Design the swing arm of a robot's right drive wheel; it also closes the gear case. Datum: wheel axle, x rearward, y down, z outboard from the case's inner floor.
- Case rim: z 14, round circles of radius 25 at the axle and 17 at 67.4 mm along a line rising rearward at 35°. On that line, 3 mm gear pins at 26 and 48.8 end at z 16. Lugs for 2.9 mm screws: at -27.2, and at 58, 20.3 to either side. The first pin's gear ends at z 13.2.
- Axle: 8 mm, two 688 bearings (8 × 16 × 5), shoulder at z 29. The wheel leaves 23 mm round it; its rim and tyre, from radius 36.7 to 45, begin at z 18.5.
- Pivot pin: 5 mm, x 76, y 0, between the wheel hood's walls, which stand at z -4.85 and 30.35 at the pin's height and lean in by 0.6° toward the top.
- Spring: 16.5 N forward at x 73.5, y -81.
- Stops: ends of a slot, x 43.6 to 81, 4.6 wide about z 15.5, at y -58 to -60.5; swing 24°.
- Drop switch: its lever, at y -62.5 to -66.5, crosses the horn's way from x 48 forward. The horn presses it as the wheel drops; the spring must clear it.

Worst load: 62 N upward at the wheel, z 30.5. Yearly: 3,000.

Cover, bearing housing and lever share one plate, so I mould it in glass-filled nylon: a 3 mm lid from z 14 to 17 with bosses where loads enter.

The bearings sit at both ends of a bore through the lid and a 21.4 mm boss, 10 mm apart between centres. The wheel load acts far outboard, so the pivot boss fills the space between the walls, 34.7 mm long with 0.25 mm free at each end at the pin's height, and 0.2 mm at the boss's top, where the walls lean in. A moulded hole that long would taper, so it is drilled to 5.1 mm afterwards.

A horn 10 mm wide rises through the slot to the spring. At 62 N the stop pushes it with (62 × 76 - 16.5 × 81) / 59 = 57 N. Where the horn leaves the brace, 44 mm above the pivot, stop and spring bend it with about 1,470 N mm. On 3 × 10 mm that is 29 MPa, which this nylon carries.

One gear pin locates the lid in a round hole. The other enters a slot, so small errors in pitch don't jam it. Caps over both holes keep the pins in.

The part in FreeCAD (millimetres):

```python
"""Right arm. It is drawn with y upward; the last line mirrors it, so that y runs down as in the brief."""

import math
import FreeCAD as App
import Part
from FreeCAD import Vector

WALL = 2.5
DRAFT = 1  # degrees
COVE = WALL / 2
BOSS_D = 7
CLEAR_D = 3.2
LEAD_IN = 0.5  # the chamfer at the mouth of a fit


def polar(r, angle, about=(0, 0)):
    return about[0] + r * math.cos(math.radians(angle)), about[1] + r * math.sin(math.radians(angle))


def lean(height, draft=DRAFT):
    return height * math.tan(math.radians(draft))


PLATE_T = 3  # the floor plate, on which the robot stands
STAGES = ((0.6, 12, 50), (0.8, 13, 44), (0.8, 13, 52))
SECOND_X = STAGES[2][0] * sum(STAGES[2][1:]) / 2
FIRST_X = SECOND_X + STAGES[1][0] * sum(STAGES[1][1:]) / 2
MOTOR_X = FIRST_X + STAGES[0][0] * sum(STAGES[0][1:]) / 2
CASE_FLOOR = 3
CASE_DEPTH = 14
CASE_OUTER = CASE_DEPTH + CASE_FLOOR
CASE = (((0, 0), 25), ((MOTOR_X, 0), 17))
CASE_LUGS = [(-27.2, 0), (58, 20.3), (58, -20.3)]
PIN_D = 3
PIN_SLOT = 3.4
SECOND_FACE = 13.2
THRUST_D = 7
THRUST_GAP = 0.2
AXLE_SHOULDER = 29
BEARING = (8, 16, 5)  # 688
BEARING_SEAT = BEARING[1] + 0.05  # the outer rings are bonded in
WHEEL_D = 90
AXLE_Z = PLATE_T + WHEEL_D / 2
WHEEL_CASE_X, WHEEL_CASE_ANGLE = 127.5, 35
PIVOT_Y = 76
PIVOT_D = 5
HORN_W = 10
HOOK_Z = 121
HOOK_RISE = 8  # the spring is hooked this much higher on the horn than on the hood, and clears the drop switch's lever when the arm hangs
HOOD_X = (120, 175)
HOOD_STEP = (160.5, 52)


def disc(d, start, end, at=(0, 0), draft=0):
    """A round solid along z from start to end, narrowing by the draft."""
    height = abs(end - start)
    base, way = Vector(at[0], at[1], start), Vector(0, 0, end - start)
    if draft:
        return Part.makeCone(d / 2, d / 2 - lean(height, draft), height, base, way)
    return Part.makeCylinder(d / 2, height, base, way)


def belt(circles, z):
    """The outline round two circles, each given as centre and radius."""
    (a, ra), (b, rb) = circles
    heading = math.degrees(math.atan2(b[1] - a[1], b[0] - a[0]))
    spread = math.degrees(math.acos((ra - rb) / math.hypot(b[0] - a[0], b[1] - a[1])))
    point = lambda r, angle, c: Vector(*polar(r, angle, c), z)
    ends = [point(r, heading + way * spread, c) for c, r, way in ((a, ra, -1), (b, rb, -1), (b, rb, 1), (a, ra, 1))]
    return Part.Wire([
        Part.LineSegment(ends[0], ends[1]).toShape(),
        Part.Arc(ends[1], point(rb, heading, b), ends[2]).toShape(),
        Part.LineSegment(ends[2], ends[3]).toShape(),
        Part.Arc(ends[3], point(ra, heading + 180, a), ends[0]).toShape(),
    ])


def lead_in(d, face, way, at=(0, 0)):
    """The chamfer at the mouth of holes that run from a face along z."""
    return disc(d + 2 * LEAD_IN, face, face + way * (LEAD_IN + 0.1), at, draft=45)


GEAR_PINS = [(SECOND_X, 0), (FIRST_X, 0)]
ARM_ENDS = (HOOD_X[0] + WALL + 0.4 - WHEEL_CASE_X, HOOD_STEP[0] - WALL - 0.4 - WHEEL_CASE_X)
PIVOT_BORE = PIVOT_D + 0.1

turned = lambda at: polar(math.hypot(*at), math.degrees(math.atan2(at[1], at[0])) + WHEEL_CASE_ANGLE)
circles, lugs, pins = [(turned(c), r) for c, r in CASE], [turned(at) for at in CASE_LUGS], [turned(at) for at in GEAR_PINS]
hook = HOOK_Z + HOOK_RISE - AXLE_Z
pivot, horn_top = (PIVOT_Y, 0), hook + 3.5
back, front = PIVOT_Y + HORN_W / 2, PIVOT_Y - HORN_W / 2
inboard, outboard = ARM_ENDS
thrust = SECOND_FACE + THRUST_GAP
up = Vector(0, 0, CASE_FLOOR)

# The brace, with the horn's top corners rounded
corners = [(10, -16), (PIVOT_Y, -5), (back, 0), (back, horn_top), (front, horn_top), (front, 44), (50, 35), (10, -16)]
brace = Part.Face(Part.makePolygon([Vector(x, y, CASE_DEPTH) for x, y in corners])).extrude(up)
brace = brace.makeFillet(2, [e for e in brace.Edges if e.BoundBox.YMin > horn_top - 0.01 and e.BoundBox.XLength < 0.01])

# The lid
lid = Part.Face(belt(circles, CASE_DEPTH)).extrude(up)
lid = lid.multiFuse(
    [disc(BOSS_D, CASE_DEPTH, CASE_OUTER, at) for at in lugs]
    + [brace, disc(11, CASE_DEPTH, CASE_OUTER, pivot)]
).removeSplitter()

# The bosses; caps keep the pins in
arm = lid.multiFuse(
    [disc(6, CASE_OUTER - 0.3, CASE_OUTER + 1, at, DRAFT) for at in pins]
    + [
        disc(THRUST_D, CASE_DEPTH, thrust, pins[0], DRAFT),
        disc(BEARING[1] + 5.4, CASE_OUTER, AXLE_SHOULDER, draft=DRAFT),
        disc(11, CASE_DEPTH, inboard, pivot, DRAFT),
        disc(11, CASE_OUTER, outboard, pivot, DRAFT),
    ]
).removeSplitter()
foot = Vector(0, 0, CASE_OUTER)
arm = arm.makeFillet(COVE, [e for e in arm.Edges if (e.CenterOfMass - foot).Length < 0.01])

# One pin locates the lid; a second one enters a slot that points at it.
slot_angle = math.degrees(math.atan2(pins[1][1], pins[1][0]))
slot_reach = (PIN_SLOT - PIN_D - 0.02) / 2
slot = lambda grow, z: belt([(polar(way * slot_reach, slot_angle, pins[1]), (PIN_D + 0.02) / 2 + grow) for way in (-1, 1)], z)
slot_hole = Part.Face(slot(0, CASE_DEPTH)).extrude(Vector(0, 0, CASE_FLOOR - 0.3))
slot_mouth = Part.makeLoft([slot(LEAD_IN, CASE_DEPTH), slot(-0.1, CASE_DEPTH + LEAD_IN + 0.1)], True, True)

holes = [disc(CLEAR_D, CASE_DEPTH, CASE_OUTER, at) for at in lugs]
holes += [
    disc(PIN_D + 0.02, thrust, CASE_OUTER - 0.3, pins[0]),
    lead_in(PIN_D, thrust, 1, pins[0]),
    slot_hole,
    slot_mouth,
    disc(2, CASE_DEPTH, CASE_OUTER, (front + WALL, hook)),
    disc(BEARING_SEAT, CASE_DEPTH, CASE_DEPTH + BEARING[2]),
    disc(BEARING_SEAT, AXLE_SHOULDER, AXLE_SHOULDER - BEARING[2]),
    disc(BEARING[1] - 2, CASE_DEPTH + BEARING[2], AXLE_SHOULDER - BEARING[2], draft=DRAFT),
    lead_in(BEARING_SEAT, CASE_DEPTH, 1),
    lead_in(BEARING_SEAT, AXLE_SHOULDER, -1),
    disc(PIVOT_BORE, inboard, outboard, pivot),
]
for hole in holes:
    arm = arm.cut(hole)

result = arm.mirror(Vector(0, 0, 0), Vector(0, 1, 0))
Part.show(result)
```
